A stereo camera stands on the flat top panel of a vineyard robot and needs a weather cover, open at the front for a window frame that will be welded on.

Datum: the middle of the cover's front edge, on the panel. The camera is 170 mm wide and 110 mm high, and lies from 1 to 47 mm behind the datum. An upright wall stands 276 mm behind it and closes the rear. Up to 400 mm of width is free. The panel has screw holes at 141 mm to each side, 48 and 228 mm back; screws come from below. Two clips that hold the window are screwed to the cover's sides, 162 mm up, with screws 14 and 28 mm back.

An open lid of about 1 kg leans against the cover's front at about 190 mm height. Rain must run off. Twenty a year.

The cover must shed rain, clear the camera and give an open lid something to lean on. One 2 mm sheet of 5052 aluminium does this with four bends and no tool of its own.

The front is 192 mm high, to meet the lid. The roof falls to 95 mm over 272 mm, about 20°, so water runs back, and the tail stops 4 mm short of the wall. The sides lean in by 25.6°, from 320 mm across the feet to 136 mm at the front of the roof. At the camera's top corners that still leaves about 20 mm on each side. Because the sides are flat planes and the roof falls, the roof widens towards the tail.

Each side ends in a foot turned inward. The feet have 5.4 mm holes for M4 clinch nuts over the panel's four holes, so no screw shows outside. Two 4.5 mm holes in each side take the clips' screws.

The part in CadQuery (millimetres):

```python
"""Hood. Drawn on its roof: two leaning sides, each with a foot turned in."""

import math
import cadquery as cq

LEFT = (-1, 0, 0)
BACK = (0, 1, 0)
CLEAR = {3: 3.4, 4: 4.5, 5: 5.5, 6: 6.6, 8: 9, 10: 11, 12: 13.5, 16: 17.5}
CLINCH_HOLE = {4: 5.4, 5: 6.4, 8: 10.5}
SKIN = 2
HOOD_Y = -778
HOOD_L = 272
HOOD_FOOT = 160
HOOD_CROWN = 68
HOOD_H = 192
HOOD_TAIL_H = 95
HOOD_SCREWS = tuple((x, y) for x in (-141, 141) for y in (-730, -550))
CLIP_Z, CLIP_SCREWS = 162, (14, 28)


def sin(degrees):
    return math.sin(math.radians(degrees))


def cos(degrees):
    return math.cos(math.radians(degrees))


def tan(degrees):
    return math.tan(math.radians(degrees))


def holes(body, d, depth, *places):
    """Holes that go in from each place, against its z."""
    for place in places:
        body = body.cut(cq.Workplane(cq.Plane(place)).circle(d / 2).extrude(-depth))
    return body


def bend(sheet, edge, way, width, angle, t):
    """A bend from the sheet whose underside is the plane sheet. edge is the middle of the bend's start, way its outward direction in degrees.
    Returns the bend and the plane of the wall that follows: x along the bend, y away from it."""
    centre = 2 * t
    start = sheet.location * cq.Location((edge[0], edge[1], 0)) * cq.Location((0, 0, 0), (0, 0, 1), way - 90)
    section = cq.Plane(start * cq.Location((0, 0, t / 2), (1, 0, 0), 90))
    body = (
        cq.Workplane(section)
        .rect(width, t)
        .revolve(angle, (0, centre - t / 2, 0), (1, centre - t / 2, 0))
    )
    wall = start * cq.Location((0, 0, centre), (1, 0, 0), angle) * cq.Location((0, 0, -centre))
    return body, cq.Plane(wall)


def oblong(width, length):
    return [(-width / 2, 0), (width / 2, 0), (width / 2, length), (-width / 2, length)]


HOOD_LEAN = math.degrees(math.atan2(HOOD_FOOT - HOOD_CROWN, HOOD_H))
HOOD_FALL = math.degrees(math.atan2(HOOD_H - HOOD_TAIL_H, HOOD_L))
HOOD_ROOF = cq.Plane((0, 0, HOOD_H), LEFT, (0, -sin(HOOD_FALL), -cos(HOOD_FALL)))  # its outer face, from the middle of the hood's front foot
CLIP = cq.Plane((CLIP_Z * tan(HOOD_LEAN) - HOOD_FOOT, 0, CLIP_Z), BACK, (-cos(HOOD_LEAN), 0, sin(HOOD_LEAN))).location

tail = HOOD_FOOT - HOOD_TAIL_H * tan(HOOD_LEAN)
angle = math.degrees(math.acos(sin(HOOD_LEAN) * cos(HOOD_FALL)))
back, foot_back = 2 * SKIN * tan(angle / 2), 2 * SKIN * tan(45 + HOOD_LEAN / 2)
front, rear = (
    HOOD_ROOF.toLocalCoords(cq.Vector(*p))
    for p in ((-HOOD_CROWN, 0, HOOD_H), (-tail, HOOD_L, HOOD_TAIL_H))
)
run = (rear - front).normalized()
out = cq.Vector(run.y, -run.x, 0)
front, rear = front - out * back + run * 1.6, rear - out * back

roof = (
    cq.Workplane("XY")
    .polyline([(front.x, front.y), (rear.x, rear.y), (0, rear.y), (0, front.y)])
    .close()
    .extrude(SKIN)
)

middle, width = (front + rear) * 0.5, (rear - front).Length
way = math.degrees(math.atan2(out.y, out.x))
side_bend, side = bend(cq.Plane.XY(), (middle.x, middle.y), way, width, angle, SKIN)
heel, toe = (
    side.toLocalCoords(
        HOOD_ROOF.toLocalCoords(
            cq.Vector(foot_back * sin(HOOD_LEAN) - HOOD_FOOT, y, foot_back * cos(HOOD_LEAN))
        )
    )
    for y in (HOOD_L, 0)
)
side_wall = (
    cq.Workplane(side)
    .polyline([(-width / 2, 0), (width / 2, 0), (toe.x, toe.y), (heel.x, heel.y)])
    .close()
    .extrude(SKIN)
)

edge = toe - heel
foot_bend, foot = bend(
    side,
    ((toe.x + heel.x) / 2, (toe.y + heel.y) / 2),
    90 + math.degrees(math.atan2(edge.y, edge.x)),
    edge.Length,
    90 + HOOD_LEAN,
    SKIN,
)
foot_wall = cq.Workplane(foot).polyline(oblong(edge.Length, 24)).close().extrude(SKIN)

hood = roof.union(side_bend).union(side_wall).union(foot_bend).union(foot_wall)
to_roof = HOOD_ROOF.location.inverse
hood = holes(hood, CLINCH_HOLE[4], SKIN, *[to_roof * cq.Location((x, y - HOOD_Y, SKIN)) for x, y in HOOD_SCREWS if x < 0])
hood = holes(hood, CLEAR[4], SKIN, *[to_roof * CLIP * cq.Location((y, 0, 0)) for y in CLIP_SCREWS])

result = hood.mirror("YZ", union=True)
```
